The solar panel of a model car is a limp laminate of brittle cells. It needs something stiff behind it.

- The laminate measures 330 x 114 mm, with corners of 4 mm radius, and is about 1 mm thick. It is stuck on over its whole area.
- Along the panel from its nose, two card walls carry it from 71 to 297 mm. Their outer faces are 92 mm apart. The nose edge rests on the car's deck.
- The underside takes adhesive tape and glue.
- Two flat conductors, 5 mm wide, pass down over the rear edge.
- People lift the whole car, 2 N, by this panel, and may push its rear edge sideways with 5 N.
- Mass: 50 g at most.
- Strong sunlight. 10,000 a year, with no money for a large mould.

The cells crack if the panel bends, and 50 g over this area allows only about 1.3 kg/m². A solid plastic sheet of that mass would be about 1 mm thick and floppy. Twin-wall board puts the same plastic into two skins, far apart. At 1 kg/m² this piece weighs 38 g, and lengthwise it is more than 40 times as stiff as a solid sheet of equal mass.

I take polycarbonate board 4 mm thick, with skins of 0.32 mm and webs every 5 mm. The flutes run along the panel, because its longest free end, 33 mm behind the walls, points that way.

Stock board needs no mould. It is sawn to 114 mm wide, and a router cuts both ends with their 4 mm corners, so that it matches the laminate's outline. Both faces stay plain for adhesive, tape and glue.

The model, in FreeCAD:

```python
"""Backing. The origin is in the middle of the underside; the nose edge is at y = -165."""

import FreeCAD as App
import Part
from FreeCAD import Vector

BOARD = 4
BOARD_WALL, FLUTE_PITCH = 0.32, 5  # skins and webs of a sheet of 1 kg a square metre
PANEL_L, PANEL_W, PANEL_R = 330, 114, 4


def flutes(width):
    """Both sides of each flute in a strip of board that has a web on its middle line; the outermost are cut open."""
    webs = int(width / 2 / FLUTE_PITCH)
    return [(k * FLUTE_PITCH + BOARD_WALL / 2, (k + 1) * FLUTE_PITCH - BOARD_WALL / 2) for k in range(-webs - 1, webs + 1)]


panel = Part.makeBox(PANEL_W, PANEL_L, BOARD, Vector(-PANEL_W / 2, -PANEL_L / 2, 0))
corners = [e for e in panel.Edges if abs(e.BoundBox.ZLength - BOARD) < 0.01]
panel = panel.makeFillet(PANEL_R, corners)

hollows = [
    Part.makeBox(right - left, PANEL_L + 2, BOARD - 2 * BOARD_WALL, Vector(left, -PANEL_L / 2 - 1, BOARD_WALL))
    for left, right in flutes(PANEL_W)
]
backing = panel.cut(hollows)

result = backing
Part.show(result)
```
